- Job: close the front 66 mm of a power supply's top, beside and behind a fan that is too tall to be covered by it.
- Coordinates: x from the case's centre, y back from its front face, z up from its underside.
- Side walls: inside faces at x ±37.1. The next cover starts at y 66.2, with its top at z 40.5; the two should be level.
- Supports, all at z 39.6: M3 threads at x −33, y 51 and at x −9.6, y 5; the tops of the inner walls at x ±36.2 to ±37.1, from y 57.5 back.
- Fan: x −4.2 to 35.8, y 0.9 to 56.9, top z 40.2. A thin film over it begins at x −4.3 and ends at y 58.3.
- The unit slides under a roof at z 41, so nothing may stand proud. Screw heads: 5 mm, countersunk, undercut to 0.6 mm deep.
- Handling loads only. 100,000 a year.

The supports lie at 39.6 mm and the neighbouring cover at 40.5, so 0.91 mm sheet comes out level with it. Galvanised steel matches the rest of an earthed case and needs no paint.

The fan takes the right front corner, which leaves an L. One leg, 32.5 mm wide, runs the full 66 mm at the left; a 7.5 mm strip crosses behind the fan. The inner edges, at x −4.5 and y 58.5, leave the film 0.2 mm, but only 0.08 mm at the corner where they meet, which is rounded 0.5 mm.

Two screws hold it, one near each end of the wide leg, in 90° countersinks 5.4 mm across that sink the heads below the face. The strip's right end has no screw and only rests on the wall top, so it could be lifted by a fingernail; I accept that for one screw fewer.

The sides clear the walls by 0.1 mm. The front corners are rounded 1.5 mm for the hand. A progressive die makes it flat, carried by its rear edge, and tumbling takes off the burr.

The model, in OpenSCAD:

```openscad
// Top plate.

$fn = 96;

WIDTH = 76;
HEIGHT = 40.5;
T = 0.91; // sheet
DECK = HEIGHT - T; // underside of cover and top plate
OUTER = WIDTH / 2; // the side walls, outside
INNER = OUTER - T; // the side walls inside, the inner walls' outside
SEAM = 66;
WINDOW_X = -4.5; // the opening over the fan
WINDOW_Y = 58.5;
PLATE_SCREWS = [[-33, 51], [-9.6, 5]];
CSK = 5.4;
CSK_HOLE = 4.3;

edge = INNER - 0.1;
FRONT_R = 1.5; // the two corners at the front
CORNER_R = 0.5; // the corners along the window and the seam
eps = 0.01;

// quarter arc about [x, y], from angle a to angle b
function arc(x, y, r, a, b, n = $fn / 4) =
    [for (i = [0:n]) let (t = a + (b - a) * i / n) [x + r * cos(t), y + r * sin(t)]];

module outline() {
    polygon(concat(
        arc(-edge + FRONT_R, FRONT_R, FRONT_R, 180, 270),
        arc(WINDOW_X - FRONT_R, FRONT_R, FRONT_R, 270, 360),
        arc(WINDOW_X + CORNER_R, WINDOW_Y - CORNER_R, CORNER_R, 180, 90),
        arc(edge - CORNER_R, WINDOW_Y + CORNER_R, CORNER_R, 270, 360),
        arc(edge - CORNER_R, SEAM - CORNER_R, CORNER_R, 0, 90),
        arc(-edge + CORNER_R, SEAM - CORNER_R, CORNER_R, 90, 180)
    ));
}

// 90 degree countersunk hole, down from z = 0
module csk_hole() {
    rotate_extrude()
        polygon([
            [0, -T - eps],
            [CSK_HOLE / 2, -T - eps],
            [CSK_HOLE / 2, -(CSK - CSK_HOLE) / 2],
            [CSK / 2 + eps, eps],
            [0, eps]
        ]);
}

module top_plate() {
    difference() {
        translate([0, 0, DECK])
            linear_extrude(T)
                outline();
        for (p = PLATE_SCREWS)
            translate([p[0], p[1], HEIGHT])
                csk_hole();
    }
}

top_plate();
```
